- Four rollers carry a round projection screen that is turned by hand to read angles. They hold it centred and keep it from moving forward or back.
- Screen ring: anodised aluminium, 392 mm diameter, with a groove 6.1 mm wide whose floor is 386 mm in diameter.
- Pin: brass, 8.95 mm diameter, 205 mm from the screen's axis and adjustable by 0.5 mm. The roller has 10 mm between a fixed face and the pin's flange. From the fixed face, the groove runs from 3.9 to 10 mm.
- Room: a 28 mm hole round the pin.
- Load: ring and glass, 2.3 kg. The two lower rollers stand at 45°, so each takes 23/(2 × cos 45°) = 16 N.
- Slow turning, no lubrication, some dust.
- 800 a year.

Acetal runs dry on both brass and anodised aluminium, so the roller needs neither a bearing nor grease near the screen. The pressure on its bore is small: 16/(9 × 9.8) = 0.2 MPa. At 800 a year it is turned from bar, with bore and tread in one chucking, so that the tread runs true and the screen does not wander.

The tread is 24 mm in diameter, which reaches the groove's floor from a pin at 205 mm. It is 5.9 mm wide in a groove of 6.1 mm; this 0.1 mm a side, with the roller's own end play of 0.1 mm either way, holds the screen within 0.2 mm either way along its axis.

Beside the tread the roller steps down to a 14 mm hub. At full diameter it would cut into the ring's 392 mm rim; the hub clears it by 2 mm. The hub also spaces the tread from the fixed face. The bore is 9.05 mm, 0.1 mm over the pin, and the length of 9.8 mm leaves 0.2 mm of end play.

The model, in CadQuery:

```python
"""Screen roller. The fixed face is at z = 0, and depths from it run along -z."""

import cadquery as cq

ROLLER_D = 24
BUSH_D = 9

inside = BUSH_D / 2 + 0.025

result = (
    cq.Workplane("XY", origin=(0, 0, -9.9))
    .circle(ROLLER_D / 2)
    .extrude(5.9)
    .edges("%CIRCLE")
    .fillet(0.5)
    .faces(">Z")
    .workplane()
    .circle(7)
    .extrude(3.9)
    .faces(">Z")
    .workplane()
    .hole(2 * inside)
)
```
